Design the hand grip for a drill press feed handle. It screws onto a 10 mm steel rod whose M10 thread enters 25 mm. A separate round cap closes the outer end: its skirt is 30.9 mm across and 7 mm long, and it is glued in. The hand pulls square to the rod with up to 120 N, often with oily fingers, and slides outward when it wants more leverage, so the grip must stop it from slipping off the end. Nothing else comes near, apart from the hand itself. Each machine has three, which makes 15,000 a year.

Oily fingers need shape rather than texture. The outside is a row of five beads that grow from 18 mm across at the rod to 37 mm near the end. Each neck gives the fingers a hold, and the last bead stops the hand. The necks are rounded 2.5 mm, as this brittle material dislikes sharp notches.

Bakelite is stiff, resists oil and holds a moulded thread. It is pressed from a weighed charge. The beads can't be drawn lengthwise, so two side jaws form them, and a threaded pin that unscrews forms the M10 hole, 25 mm deep.

A solid grip would be thick at the big end and slow to cure. It is therefore cored from the outer end down to a 6 mm floor above the thread; the hollow widens along with the beads. At its mouth a 31 mm recess, 7 mm deep with a small ledge, takes the cap.

CAD program (CadQuery, mm):

```python
"""Feed grip."""

import math
import cadquery as cq

DRAFT = 1
FEED_ROD_D = 10  # cold-drawn bar
GRIP_THREAD = 25
GRIP_BEADS = [(7, 0), (9, 5), (7.5, 10), (11, 16.5), (9, 23), (13.5, 32), (10.5, 41), (16, 50), (12.5, 59), (18.5, 70), (17, 78)]  # necks and crests in turn
GRIP_NECK_R, GRIP_CAP_D, GRIP_CAP_L = 2.5, 31, 7


def tan(angle):
    return math.tan(math.radians(angle))


GRIP_L, GRIP_CAP_TAPER = GRIP_BEADS[-1][1], GRIP_CAP_L * tan(DRAFT)

cap = GRIP_CAP_D / 2
half = cq.Sketch()
for k in range(0, len(GRIP_BEADS) - 1, 2):
    half = half.arc(*GRIP_BEADS[k:k + 3])
bore = [GRIP_BEADS[-1], (cap + GRIP_CAP_TAPER, GRIP_L), (cap, GRIP_L - GRIP_CAP_L), (cap - 2, GRIP_L - GRIP_CAP_L), (9, 60), (6, GRIP_THREAD + 6), (0, GRIP_THREAD + 6),
        (0, GRIP_THREAD), (FEED_ROD_D / 2, GRIP_THREAD), (FEED_ROD_D / 2, 0), GRIP_BEADS[0]]  # cored
for start, end in zip(bore, bore[1:]):
    half = half.segment(start, end)

necks = GRIP_BEADS[2:-1:2]
half = (
    half.assemble()
    .vertices()
    .filter(lambda v: any(math.dist((v.X, v.Y), neck) < 1e-4 for neck in necks))
    .fillet(GRIP_NECK_R)
    .reset()
)

grip = cq.Workplane("XZ").placeSketch(half).revolve(360, (0, 0, 0), (0, 1, 0))

result = grip
```
